A guitar neck is straightened against its strings by two members: a square bar in compression and, below it, this member in tension. 6,000 a year.

Datum: the heel-side face of the anchor block; mm along the neck.
- The anchor block runs from 0 to 8 and the compression bar from 8 to 261. A thrust block follows, from 261 to 269. Both blocks are of weldable steel with a 5.2 bore.
- This member is fixed for good in the anchor block, and slides in the thrust block.
- An adjusting nut with an M5 x 0.8 thread bears on the thrust block at 269. It needs 8 of engagement and may move 3 further along.
- Tension: 2,300 N, lasting. Tightening torque: 2.3 Nm.
- It is shut inside the neck and cannot be serviced.

The bores and the nut settle the diameter: a plain 5 mm round rod, so the M5 thread can be cut straight on it. S355 is strong enough and welds without special care.

The thread is the weakest section. 2,300 N over 14.2 mm² is 162 MPa, and twisting while the nut is turned brings the combined stress to roughly 215 MPa, against a yield of 355.

The rod is 275 mm long. It starts 2 mm inside the anchor block, which leaves a recess for a plug weld flush with the block's face. The weld's edge, π x 5 x 2 mm, sees about 73 MPa. The other end stands 8 mm out of the thrust block for the nut.

The last 20 mm are threaded, so the thread begins 4 mm before the thrust block and the nut can travel its 3 mm without running out. Apart from the thread and the weld, cut straight wire needs no other work.

CAD program (FreeCAD, mm):

```python
"""Pull rod. The lower rod: the nut draws it tight, and the pair bows the neck back against the strings.

Z runs along the rod from its heel end, which lies at 2 mm from the brief's datum.
ROD_FROM and THRUST_Y count from the 12th fret, 37 mm before that datum.
"""

import FreeCAD as App
import Part
from FreeCAD import Vector

ROD_D = 5
ROD_FROM = 45
PUSH_W, PLUG = 8, 2  # square push rod, and depth of the pull rod's plug weld
ROD_BLOCK, THRUST_Y = (PUSH_W, PUSH_W, 15), 298  # one anchors the rods at the heel, one takes the nut's thrust
ROD_NUT_GRIP = 8
PUSH_L = THRUST_Y - ROD_FROM
PULL_L = PUSH_L + 2 * ROD_BLOCK[1] + ROD_NUT_GRIP - PLUG

result = Part.makeCylinder(ROD_D / 2, PULL_L, Vector(0, 0, 0), Vector(0, 0, 1))
Part.show(result)
```
